An open toothed belt pulls each of three carriages in a soldering robot. Design the piece that joins the belt's two ends and ties them to the carriage.

The belt is 15 mm wide with 3 mm pitch; its back is 1.2 mm thick, and its teeth face the axis's centreline. The back's inner face runs 9.17 mm from that line, and the belt's upper edge 2 mm under the roof of a channel in the carriage. The channel is 26.6 mm wide. Two M3 screws come down through its roof, 4.5 mm from the centreline and 18 mm apart.

The same screws grip a 0.76 mm keeper under the roof, which reaches round below and holds the belt in. Nothing may hang more than 18 mm below the roof. The other strand runs beyond the centreline. Pull: 120 N at most; 900 a year; flux fumes.

Teeth, not friction, should hold the belt, so both ends lie in one toothed slot and meet in its middle. At 36 mm the clamp holds 12 teeth, six for each end, and each carries 120 / 6 = 20 N.

The part is milled from 6061-T6 bar and anodised. The slot is 1.2 mm wide and 15 mm deep, too narrow and deep for an end mill; a slitting saw cuts it from end to end. The tooth grooves are drilled first, as 2 mm holes in solid metal where the drill can't wander, and the saw then lays them open.

The slot opens downward: the belt is pushed in from below and the keeper shuts it. A step on top seats the keeper. Beside it the clamp stays 0.1 mm short of the roof, so the screws grip the keeper firmly. Their threads are 8 mm deep, in the thick side next to the teeth.

The part in build123d (millimetres):

```python
"""Belt clamp. Each end of the belt lies in its slot with six teeth. x = 0 is the axis's centreline; the channel's roof lies at z = 22."""

import math
from build123d import *

FLAG_T = 0.76
PITCH = {2: 0.4, 3: 0.5, 4: 0.7, 5: 0.8, 6: 1, 8: 1.25}
BELT_PITCH, PULLEY_TEETH, BELT_W, BELT_Z, BELT_BACK = 3, 20, 15, 5, 1.2
PULLEY_D = round(BELT_PITCH * PULLEY_TEETH / math.pi - 0.76, 2)  # 3M timing pulley
CARRIAGE_TOP = 25.5
CHANNEL_TOP = 22
CLAMP_TEETH, CLAMP_X, CLAMP_SLOT, BELT_TOOTH = 12, (1, 13), (PULLEY_D / 2, PULLEY_D / 2 + BELT_BACK), 2
CLAMP_L, CLAMP_TOP, CLAMP_STEP = CLAMP_TEETH * BELT_PITCH, CHANNEL_TOP - 0.1, (8, CHANNEL_TOP - FLAG_T)
TURNS = {"+Z": Rot(0, 0, 0), "-Z": Rot(180, 0, 0), "-Y": Rot(90, 0, 0), "+Y": Rot(-90, 0, 0), "+X": Rot(0, 90, 0), "-X": Rot(0, -90, 0)}


def spot(way, level, point):
    """A place on the face that looks along way; point gives the other two coordinates in the order x, y, z."""
    at = list(point)
    at.insert("XYZ".index(way[1]), level)
    return Pos(*at) * TURNS[way]


def spots(way, level, points):
    return [spot(way, level, point) for point in points]


def grid(us, vs):
    return [(u, v) for u in us for v in vs]


def pair(half, middle=0):
    return (middle - half, middle + half)


def row(count, pitch, middle=0):
    return [middle + (k - (count - 1) / 2) * pitch for k in range(count)]


def within(frames, places):
    return [frame * place for frame in frames for place in places]


CLAMP_SCREWS = spots("+Z", CARRIAGE_TOP, grid([4.5], pair(9)))
CLAMP_GROOVES = spots("-Z", BELT_Z, grid([CLAMP_SLOT[0] - 0.2], row(CLAMP_TEETH, BELT_PITCH)))
BELOW = (Align.CENTER, Align.CENTER, Align.MAX)
CUT = Mode.SUBTRACT


def patch(us, vs, radius=0, mode=Mode.ADD):
    """A rectangle of the sketch between two values each way."""
    size = abs(us[1] - us[0]), abs(vs[1] - vs[0])
    with Locations((sum(us) / 2, sum(vs) / 2)):
        if radius:
            RectangleRounded(*size, radius, mode=mode)
        else:
            Rectangle(*size, mode=mode)


def drill(places, d, depth, start=0):
    """Holes down from each place, beginning start below it. Through threads are drawn so, at their major diameter."""
    with Locations(*within(places, [Pos(0, 0, -start)])):
        Cylinder(d / 2, depth, align=BELOW, mode=CUT)


def tap(places, thread, depth, start=0):
    """Blind threads, drilled three pitches deeper."""
    drill(places, thread, depth, start)
    drill(places, thread - PITCH[thread], depth + 3 * PITCH[thread], start)


with BuildPart() as part:
    with BuildSketch(Plane.XZ):
        patch(CLAMP_X, (BELT_Z, CLAMP_TOP))
        patch((CLAMP_X[0], CLAMP_STEP[0]), (CLAMP_STEP[1], CLAMP_TOP), mode=CUT)  # seat of the keeper
        patch(CLAMP_SLOT, (BELT_Z, BELT_Z + BELT_W), mode=CUT)
    extrude(amount=CLAMP_L / 2, both=True)
    drill(CLAMP_GROOVES, BELT_TOOTH, BELT_W)  # for the teeth of a 3M belt
    tap(CLAMP_SCREWS, 3, 8, CARRIAGE_TOP - CLAMP_STEP[1])

result = part.part
```
